- Corner fitting of a washbasin frame. One design must serve the left and right corners; 4,000 a year.
- Datum: the leg's axis at rail height.
- Leg: upright tube, 36 mm outside, passing through. It has one 4.2 mm hole at datum height, facing one of the rails, for a bought M6 × 10 screw with a 4 × 3 mm point.
- Two horizontal rails, 30 mm outside, at 90° to each other. Their ends stop 25 mm from the datum and are backed inside by a thick plug for 26 mm. Each has an M5 thread in its underside, 38 mm from the datum, for an M5 × 12 button-head screw.
- Loads: 600 N pull along a rail; 250 N down.
- Screws must not show from above. Polished brass look, bathroom.

With two sockets that are identical outside, the tee fits the other corner when it is turned a quarter, so one die makes all 4,000. I forge CW617N brass; a block milled out would weigh over 3 kg for about half a kilo of tee.

The leg bore is 36.4 mm and the sockets 30.4 mm, both with 0.4 mm of play. The body is 66 mm high, for a long grip on the leg, with a bead at each end. The sockets reach 51 mm out, so they hold 26 mm of rail, and taper by 1.5° to leave the dies.

The M6 locking hole is in the floor of one socket, 6.8 mm thick, where the rail then hides it. Each socket has a 5.5 mm hole underneath with a 10 mm spot face. The wall left there is 2.1 mm, so a 600 N pull presses 600/(5 × 2.1) = 57 MPa on it.

CAD program (CadQuery, mm):

```python
"""Tee."""

from math import radians, tan
import cadquery as cq

LEG_D, RAIL_D = 36, 30
PLAY = 0.4
TEE_D, TEE_H, TEE_BEAD_D, TEE_BEAD = 43, 66, 49, 5
SOCKET_D, SOCKET_END, SOCKET_BLEND = 35.5, 51, 2
SOCKET_DRAFT = 1.5  # the sockets taper to leave the forging dies
SOCKET_FLOOR = 25
TEE_SCREW = 5
TEE_SCREW_AT = 38
SPOT_D, SPOT_Z = 10, -17.3  # flat for that screw's head
LOCK = 6
TEE_SCREW_HOLE = TEE_SCREW + 0.5
TEE_SCREWS = [(TEE_SCREW_AT, 0), (0, TEE_SCREW_AT)]
LEG_BORE, SOCKET_BORE = LEG_D + PLAY, RAIL_D + PLAY
TEE_END = [(TEE_BEAD_D / 2, TEE_H / 2, 2.5), (TEE_BEAD_D / 2, TEE_H / 2 - TEE_BEAD + 1, 2), (TEE_D / 2, TEE_H / 2 - TEE_BEAD - 2, 4)]


def rounded(corners):
    """A polygon of (x, y, rounding)."""
    points = [c[:2] for c in corners]
    sketch = cq.Sketch().polygon(points + points[:1])
    for x, y, radius in corners:
        if radius:
            sketch = sketch.vertices(cq.selectors.NearestToPointSelector((x, y, 0))).fillet(radius).reset()
    return sketch


def turned(corners):
    """A half section, revolved about z."""
    return cq.Workplane("XZ").placeSketch(rounded(corners)).revolve(360, (0, 0, 0), (0, 1, 0))


def tee_body():
    """The tee before it is bored."""
    tee = turned([(0, -TEE_H / 2, 0), *[(r, -z, f) for r, z, f in TEE_END], *TEE_END[::-1], (0, TEE_H / 2, 0)])
    socket = cq.Solid.makeCone(SOCKET_D / 2 + SOCKET_END * tan(radians(SOCKET_DRAFT)), SOCKET_D / 2, SOCKET_END)
    for plane in ("YZ", "ZX"):
        tee = tee.union(cq.Workplane(obj=socket.moved(cq.Plane.named(plane).location)))
    return tee.edges("%BSPLINE").fillet(SOCKET_BLEND)


tee = tee_body().cut(cq.Workplane("XY").circle(LEG_BORE / 2).extrude(TEE_H, both=True))
for plane, floor in (("YZ", (SOCKET_FLOOR, 0, 0)), ("ZX", (0, SOCKET_FLOOR, 0))):
    tee = tee.cut(cq.Workplane(plane, origin=floor).circle(SOCKET_BORE / 2).extrude(SOCKET_END - SOCKET_FLOOR))
tee = tee.cut(cq.Workplane("ZX").circle(LOCK / 2).extrude(SOCKET_END))

screws = cq.Workplane("XY", origin=(0, 0, SPOT_Z)).pushPoints(TEE_SCREWS)
tee = tee.cut(screws.circle(TEE_SCREW_HOLE / 2).extrude(5))
tee = tee.cut(screws.circle(SPOT_D / 2).extrude(-2, combine=False))

result = tee
```
